- Presses a bare conductor, from one thin wire up to 35 mm² stranded, onto a copper bar inside a stirrup-shaped terminal.
- Datum: the screw's axis. The stirrup's cheeks stand 7 mm to each side of it, and the conductor runs between them. The bar below is 12 mm wide along the conductor.
- An M6 screw pushes from above at 3 N m. It ends in a spigot of 3 mm diameter, whose tip is spread by riveting to a cone about 4.4 mm across.
- The screw must turn freely, and must lift the part when it is undone.
- Nothing may stand out of the face toward the wire.
- Dry air inside a closed box; 8,000 a year.

At 3 N m an M6 screw pushes with about 3 / (0.2 x 0.006) = 2,500 N. If a flattened conductor spreads that over the full width, and the screw is taken as a point, the bending moment is 1,250 x 3.35 = 4,190 N mm. Across the hole a 3 mm plate then sees at most about 260 MPa. Mild steel would be at its yield, so I use C45, hardened and zinc-plated. It is blanked from strip and drilled.

The plate is 13.4 mm wide, 0.3 mm clear of each cheek, so the cheeks stop it from turning with the screw. It is 16 mm long and covers the whole bar. The lower face is flat, to catch a single thin wire anywhere on it.

The hole is 3.2 mm, 0.1 mm clear all round the spigot. A 90 degree countersink of 5.2 mm underneath takes the spread tip and keeps it 0.3 mm below the face. The plate therefore swivels, rises with the screw and never scores the strands.

CAD program (build123d, mm):

```python
"""Outgoing plate."""

from collections import namedtuple
from build123d import *

DRAFT = 0.5
Stirrup = namedtuple("Stirrup", "inside clear t bend_r thread collar tip spine toe lip")
TOE_LIP = 1.5
OUTGOING_TERMINAL = Stirrup(inside=14, clear=14.5, t=4, bend_r=3.2, thread=6, collar=0, tip=-12, spine=21, toe=9, lip=TOE_LIP)
PLATE_L, PLATE_PLAY = 16, 0.3
TerminalScrew = namedtuple("TerminalScrew", "d length flats head_h spigot plate_t")
OUTGOING_SCREW = TerminalScrew(d=OUTGOING_TERMINAL.thread, length=18, flats=10, head_h=3, spigot=3, plate_t=3)
SWIVEL_PLAY, SWIVEL_FLARE, SWIVEL_SUNK = 0.1, 0.7, 0.3  # of the spigot on which a plate is riveted
ORIGIN = [(0, 0)]


def rect(x0, x1, y0, y1, r=0, at=ORIGIN):
    with BuildSketch() as sketch:
        with Locations(*at), Locations(((x0 + x1) / 2, (y0 + y1) / 2)):
            if r:
                RectangleRounded(abs(x1 - x0), abs(y1 - y0), r)
            else:
                Rectangle(abs(x1 - x0), abs(y1 - y0))
    return sketch.sketch


def pad(sketch, start, end, draft=DRAFT, plane=Plane.XY, mode=Mode.ADD, r=0):
    """Extrudes a sketch between two heights over a plane. It narrows toward the end by its draft, and r rounds the end's edges."""
    solids = extrude(sketch, amount=abs(end - start), mode=Mode.PRIVATE).solids()
    if draft:
        solids = [solid.draft(solid.faces().sort_by(Axis.Z)[1:-1], Plane.XY, draft) for solid in solids]
    if r:
        solids = [solid.fillet(r, solid.faces().sort_by(Axis.Z)[-1].edges()) for solid in solids]
    prism = Part(list(solids))
    if end < start:
        prism = mirror(prism, Plane.XY, mode=Mode.PRIVATE)
    return add(plane.offset(start) * prism, mode=mode)


terminal = OUTGOING_TERMINAL
screw = OUTGOING_SCREW

half, bore = terminal.inside / 2 - PLATE_PLAY, screw.spigot / 2 + SWIVEL_PLAY
with BuildPart() as plate:
    pad(rect(-half, half, -PLATE_L / 2, PLATE_L / 2, screw.plate_t / 2), 0, screw.plate_t, 0)
    with Locations(Plane.YX):
        CounterSinkHole(bore, bore + SWIVEL_FLARE + SWIVEL_SUNK, counter_sink_angle=90)

result = plate.part
```
